- Forms a recess in a vehicle's hood, below an opening in the roof sheet, and keeps what is laid there off the battery leads.
- Datum: middle of the opening's front edge, on the roof's outer face; X rearward, Z up.
- Opening: 360 wide, from X 0 to the hood's rear edge at X 236. The 1.5 mm roof climbs at 23° to X 192, Z 83, then runs level.
- Below: battery leads up to Z −59. Behind: a mast front at X 270. The tray swings up by 60° with the hood about an axis at X 238, Z 87.
- Load: 5 kg of hand tools.
- Joints with the roof show and are ground.
- One per machine, 150 a year.

The roof climbs and the tools should lie level, so the floor is flat and the side walls grow toward the rear. The floor's top is 3.5 mm below the opening's front edge and tucks 1 mm under it for the weld. At the rear the recess is about 85 mm deep.

The walls' inner faces line up with the opening's sides, and their tops follow the roof's underside. Their folds start 22 mm behind the front edge, where they are already 11 mm high; nearer the front there would be too little flange to fold. Walls that ended there would leave a hole in each front corner, 22 mm long and 2 to 11 mm high, through which nuts and screws fall. So each wall runs on to the front edge as a tongue, cut free of the floor; the gap under it, 1.5 to 2 mm, is welded shut.

It is 1.5 mm DC01, like the roof, so both weld alike. 50 N in the middle gives 50 × 360 / 4 / 89 mm³ = 51 MPa. Without a rear wall, small parts would roll through the 34 mm gap to the mast. When the hood swings up by 60°, that gap grows to over 110 mm and the tools would slide through it onto the battery leads. So a rear wall, 360 mm wide inside and 70 mm high, is folded up from the floor and welded to the side walls. It ends 15 mm below their tops, because the mast's access plate, with its lower edge at Z 71, comes off forward over it.

With the hood up, the rear wall slopes at 30° and carries 50 × cos 30° = 43 N of the tools' weight. Spread along the fold, at half the wall's height, that gives 43 × 35 / 135 mm³ = 11 MPa. Behind the wall 33 mm stay open to the mast, and what is dropped there still falls onto the leads.

CAD program (FreeCAD, mm):

```python
"""Hood tray. The recess ahead of the mast: a floor, two side walls and a rear wall, welded under the roof's notch.

The origin lies on the ground under the machine's rear axle; the brief's datum is at (-438, 0, 714.3)."""

import FreeCAD as App
import Part
from FreeCAD import Vector

THIN = 1.5
NOSE_X = -854
ROOF_FRONT_Z = 535
ROOF_TOP_X = -246
TOP_Z = 797
NOTCH_X, NOTCH_Y = -438, 180
HINGE_X = -200


def between(a, b, u):
    """The second coordinate at u on the straight line through a and b."""
    return a[1] + (u - a[0]) * (b[1] - a[1]) / (b[0] - a[0])


def roof(x):
    return between((NOSE_X, ROOF_FRONT_Z), (ROOF_TOP_X, TOP_Z), x)


ROOF_OUT = Vector(roof(0) - roof(1), 0, 1).normalize()


def both_sides(half):
    """An outline from its half at positive v."""
    return half + [(u, -v) for u, v in half[::-1]]


def face(points):
    return Part.Face(Part.makePolygon(points + points[:1]))


z, x0, x1 = roof(NOTCH_X) - 3.5, NOTCH_X - 1, HINGE_X - 2
under = lambda x: roof(x) - THIN / ROOF_OUT.z
ramp = NOTCH_X + 22  # the side walls' folds start here; ahead of it they are tongues, cut free of the floor and welded to it

# The bends have an inner radius of THIN: the floor ends at bend_x and bend_y, the walls start at bend_z
bend_x, bend_y, bend_z = x1 - THIN, NOTCH_Y - THIN, z + THIN
bend_start = between((NOTCH_Y + 1, ramp - 0.2), (NOTCH_Y, ramp), bend_y)
tip_x = between((z, ramp), (under(NOTCH_X), NOTCH_X), bend_z)

side = face([
    Vector(tip_x, NOTCH_Y, bend_z),
    Vector(x1, NOTCH_Y, bend_z),
    Vector(x1, NOTCH_Y, TOP_Z - THIN - 0.1),
    Vector(ROOF_TOP_X + 0.6, NOTCH_Y, TOP_Z - THIN - 0.1),
    Vector(NOTCH_X, NOTCH_Y, under(NOTCH_X)),
]).extrude(Vector(0, THIN, 0))
side_bend = face([
    Vector(bend_start, bend_y, z - THIN),
    Vector(bend_x, bend_y, z - THIN),
    Vector(bend_x, bend_y, z),
    Vector(bend_start, bend_y, z),
]).revolve(Vector(0, bend_y, bend_z), Vector(1, 0, 0), 90)

outer, ear, top = NOTCH_Y + THIN, z + 2 * THIN, z + 70  # the mast's access plate comes off over the rear wall
rear_half = [(bend_z, between((z, NOTCH_Y), (ear, outer), bend_z)), (ear, outer), (top, outer)]
rear = face([Vector(x1, v, u) for u, v in both_sides(rear_half)]).extrude(Vector(THIN, 0, 0))  # laps the side walls' ends
rear_bend = face([
    Vector(bend_x, -bend_y, z - THIN),
    Vector(bend_x, bend_y, z - THIN),
    Vector(bend_x, bend_y, z),
    Vector(bend_x, -bend_y, z),
]).revolve(Vector(bend_x, 0, bend_z), Vector(0, -1, 0), 90)

floor_half = [(x0, NOTCH_Y + 1), (ramp - 0.2, NOTCH_Y + 1), (bend_start, bend_y), (bend_x, bend_y)]
floor = face([Vector(x, y, z) for x, y in both_sides(floor_half)]).extrude(Vector(0, 0, -THIN))

sides = [side, side_bend]
sides += [s.mirror(Vector(0, 0, 0), Vector(0, 1, 0)) for s in sides]

result = floor.multiFuse(sides + [rear_bend, rear]).removeSplitter()
Part.show(result)
```
